- Body of a robot arm's large joint: it holds the drive and carries the next link at a right angle.
- Datum: where the axes cross; z toward the cap, x toward the link.
- Drive, entering from −z: flange 74 mm across and 6 mm thick, seating at z −43.5, with twelve M3 screws on a 67 mm circle; body 60 mm, with the motor's 3 mm lead beside it at +y and the brake's 1.5 mm lead at −y.
- The turning output starts at z −56.5.
- Link: a 77 mm spigot, 8.7 mm long, seating at x 57.5; six radial M3 threads 4.5 mm from that face.
- On half of the housings the next joint's output flange takes the link's place: a 77 mm disc, 9 mm thick and without a shoulder, seating at x 48.5, with the same six threads.
- Over these screws: a silicone band 9 mm wide, in a groove 1.5 mm deep round the 88 mm neck.
- Cap: 90 mm across, on a seam through z 38 slanted by 11°, three M3 screws at radius 37.5.
- Torque: 70 N m peak.
- Ash outside.
- 80 a year.

A hollow T with three mouths wastes most of a solid block, and 80 a year don't pay for a die. So it is sand cast in A356 round one core, with 4 mm walls toward the cap and 2 mm of stock where its bores are machined.

Inside, a 6 mm shelf takes the drive's twelve screws in through threads, two diameters long. At peak each carries 70 / 0.0335 / 12 = 174 N. Round the flange the wall grows to 8 mm, since the bore is 74 mm in a 90 mm body. Two 7 mm notches in the shelf let the leads pass as the drive slides in.

The neck ends in a socket 9 mm deep, so the link seats on its rim and not on its floor. The output flange has no shoulder and does seat on the floor, flush with the rim, so the 9 mm must be held: it sets the 0.5 mm gap to the next joint. Six countersunk holes meet the spigot's threads. At the slanted seam a lip 1.5 mm high centres the cap, and three cast bosses hold its screws.

The model, in FreeCAD:

```python
"""Shoulder housing."""

import math
import FreeCAD as App
import Part
from FreeCAD import Vector

PITCH = {2: 0.4, 2.5: 0.45, 3: 0.5, 4: 0.7, 5: 0.8, 6: 1.0, 8: 1.25}
CLEARANCE = {2: 2.4, 2.5: 2.9, 3: 3.4, 4: 4.5, 5: 5.5, 6: 6.6, 8: 9}
LEAD_IN = 0.4
UP = Vector(0, 0, 1)
DOWN = Vector(0, 0, -1)
RIGHT = Vector(1, 0, 0)
RIM = 9
BAND_T = 1.5
GAP = 0.5
CAST_WALL = 4
CAST_STOCK = 2
CAP_PILOT = 1.5
SHELF_TOP = 18.5
LEAD_NOTCH = 7

# The large drive
flange, body, pcd, m, screws = 74, 60, 67, 3, 12
screw_start = 90 - 180 / screws
fitted = 7  # V-45A, 9 wide when free

# The housing, with z toward the cap, x toward the neck and the origin where the two axes meet.
d, out, reach, seam, slant, top, cap_r, cap_m = 90, 56, 57.5, 38, 11, 58, 37.5, 3
neck = d - 2
rim = neck - 2 * BAND_T
spigot = rim - 8
drive_z = fitted - GAP - out
shelf = drive_z + 6
shelf_top = SHELF_TOP - out
seam_plane = App.Placement(Vector(0, 0, seam), App.Rotation(Vector(0, 1, 0), -slant))
ACROSS = App.Rotation(Vector(1, 0, 1), 180)  # z along a neck, x toward its joint's cap


def ring(pcd, count, z, start=0):
    """Points on a bolt circle."""
    return [polar(pcd / 2, start + 360 * k / count, z) for k in range(count)]


def polar(r, angle, z=0):
    return Vector(r * math.cos(math.radians(angle)), r * math.sin(math.radians(angle)), z)


def section(profile):
    """The half section of a turned piece, to be revolved about z.
    A row is (diameter, z); a third number rounds that corner."""
    points, corners = [Vector(row[0] / 2, 0, row[1]) for row in profile], []
    for k, (p, row) in enumerate(zip(points, profile)):
        if len(row) < 3:
            corners.append((p, None, p))
            continue
        size = row[2]
        back = (points[k - 1] - p).normalize()
        on = (points[(k + 1) % len(points)] - p).normalize()
        half = back.getAngle(on) / 2
        cut = size / math.tan(half)
        middle = p + (back + on).normalize() * (size / math.sin(half) - size)
        corners.append((p + back * cut, middle, p + on * cut))
    edges = []
    for k, (start, middle, end) in enumerate(corners):
        if middle:
            edges.append(Part.Arc(start, middle, end).toShape())
        edges.append(Part.LineSegment(end, corners[(k + 1) % len(corners)][0]).toShape())
    return Part.Face(Part.Wire(edges))


def turned(profile):
    return section(profile).revolve(Vector(0, 0, 0), UP, 360)


def rod(d, start, along, length):
    return Part.makeCylinder(d / 2, length, start, along)


def seam_z(x):
    return seam + CAP_PILOT / math.cos(math.radians(slant)) + x * math.tan(math.radians(slant))


def pilot_outline():
    """The oval lip on the slanted seam, which locates the cap."""
    oval = Part.Ellipse(Vector(0, 0, 0), d / 2 / math.cos(math.radians(slant)) - 2, d / 2 - 2)
    lip = Part.Face(Part.Wire([oval.toShape()]))
    lip.Placement = seam_plane
    return lip


def housing_skin():
    skin = rod(d, Vector(0, 0, -out), UP, top + out).fuse(rod(neck, Vector(0, 0, 0), RIGHT, reach))
    edges = [e for e in skin.Edges if isinstance(e.Curve, Part.BSplineCurve)]
    return skin.makeFillet(min(reach - RIM - d / 2 - 0.3, 5), edges)


def cap_boss(x, z):
    """A slot-shaped boss for a cap screw, on the +x side."""
    r = cap_m + 1
    x0, x1 = x, x + 3
    outline = Part.Wire([
        Part.LineSegment(Vector(x0, -r, z), Vector(x1, -r, z)).toShape(),
        Part.Arc(Vector(x1, -r, z), Vector(x1 + r, 0, z), Vector(x1, r, z)).toShape(),
        Part.LineSegment(Vector(x1, r, z), Vector(x0, r, z)).toShape(),
        Part.Arc(Vector(x0, r, z), Vector(x0 - r, 0, z), Vector(x0, -r, z)).toShape(),
    ])
    return Part.Face(outline).extrude(Vector(0, 0, 60))


def housing_core(past):
    """The room inside a housing as cast; it runs on by past beyond the three mouths."""
    mouth, waist = flange - 2 * CAST_STOCK, body + 1 - 2 * CAST_STOCK
    core_top = seam_z(d / 2) + past
    core = turned([(0, -out - past), (mouth, -out - past), (mouth, shelf - CAST_STOCK, 1.5),
                   (waist, shelf - CAST_STOCK), (waist, shelf_top),
                   (d - 2 * CAST_WALL, shelf_top, 3), (d - 2 * CAST_WALL, core_top), (0, core_top)])
    core = core.fuse(rod(spigot - 2 * CAST_STOCK, Vector(0, 0, 0), RIGHT, reach + past))
    for k, p in enumerate(ring(2 * cap_r, 3, 0)):
        boss = cap_boss(cap_r, seam_z(p.x) - 13)
        boss.rotate(Vector(0, 0, 0), UP, 120 * k)
        core = core.cut(boss)
    return core


def housing_holes():
    # reducer
    cutters = [rod(m, p, UP, shelf_top - shelf) for p in ring(pcd, screws, shelf, screw_start)]
    # cap
    for p in ring(2 * cap_r, 3, 0):
        at = Vector(p.x, p.y, seam_z(p.x) + 1)
        cutters.append(rod(cap_m - PITCH[cap_m], at, DOWN, 10))
        cutters.append(rod(cap_m, at, DOWN, 8.5))
        cutters.append(rod(2 * cap_m - 1, at, DOWN, 1.8))
    # neck: six countersunk holes round the coupling's rim
    sink, tip = 7, 1
    for p in ring(rim, 6, -RIM / 2, 30):
        at = Vector(reach, 0, 0) + ACROSS.multVec(p)
        along = ACROSS.multVec(Vector(-p.x, -p.y, 0))
        cutters.append(rod(CLEARANCE[3], at, along, 5))
        cutters.append(Part.makeCone(sink / 2, tip, sink / 2 - tip, at, along))
    return cutters


def socket_cut():
    """What is machined away to give a coupling its rim and its bore; z = 0 is the rim's end."""
    return [[(rim, -RIM), (d + 10, -RIM), (d + 10, 0), (rim, 0)],
            [(0, -RIM), (spigot, -RIM), (spigot, -LEAD_IN), (spigot + 2 * LEAD_IN, 0), (0, 0)]]


def lead_notches():
    """Two notches in the shelf let the leads of motor and brake pass as the drive goes in."""
    return ring(body + 1, 2, shelf, 90)


above = Part.makeBox(300, 300, 150, Vector(-150, -150, 0))
above.Placement = seam_plane
part = housing_skin().cut(above)
pilot = pilot_outline().extrude(seam_plane.Rotation.multVec(UP) * CAP_PILOT)
part = part.fuse(pilot).removeSplitter()
part = part.cut(housing_core(5))
part = part.cut(turned([(0, -out), (flange + 2 * LEAD_IN, -out), (flange, LEAD_IN - out), (flange, shelf),
                        (body + 1, shelf), (body + 1, shelf_top + 1), (0, shelf_top + 1)]))
for p in lead_notches():
    part = part.cut(rod(LEAD_NOTCH, p, UP, shelf_top + 1 - p.z))
for profile in socket_cut():
    cutter = turned(profile)
    cutter.Placement = App.Placement(Vector(reach, 0, 0), ACROSS)
    part = part.cut(cutter)
part = part.cut(housing_holes())

result = part.removeSplitter()
Part.show(result)
```
